A ground 6 mm stainless rod ties the two front links of our crawler's camera arm, with 71 mm clear between the links. I'd like collars on it that can be set anywhere along the rod and stay there.

As delivered they sit with their centres 13, 19 and 30 mm from the rod's middle, all on one side, so two of them are only 6 mm apart. They see hand force and vibration and carry nothing heavy. The rod is under sewage for hours at a time, and gloved hands and cables pass close by, so nothing may stick out or cut. The rod's ends are free until the links go on. Quantity is 450 a year.

The rod's ends are free at assembly, so a closed ring will do; a split clamp would add a slit and a larger screw for no gain under hand force.

I turn it from 316, the same family as the rod, so the wet pair doesn't corrode each other. The bore is 6.05 and slides on the ground rod. At 4 wide, the two close collars keep 2 mm between them.

One radial M2 thread takes a set screw. The 13 mm outside gives a wall of about 3.5, enough for a screw 3 long to sit wholly below the surface, so nothing snags a glove. The outer edges have 0.8 chamfers for the same reason, and the bore has 0.3 to start it on the rod.

CAD program (CadQuery, mm):

```python
"""Rod collar."""

import cadquery as cq

ROD_D = 6

collar = (
    cq.Workplane("XY", origin=(0, 0, -2))
    .circle(6.5)
    .circle(ROD_D / 2 + 0.025)
    .extrude(4)
)
collar = collar.faces("|Z").edges(cq.selectors.RadiusNthSelector(1)).chamfer(0.8)
collar = collar.faces("|Z").edges(cq.selectors.RadiusNthSelector(0)).chamfer(0.3)

# tapped hole through the +Y wall
screw_hole = cq.Workplane("XZ").circle(2 / 2).extrude(-7)

result = collar.cut(screw_hole)
```
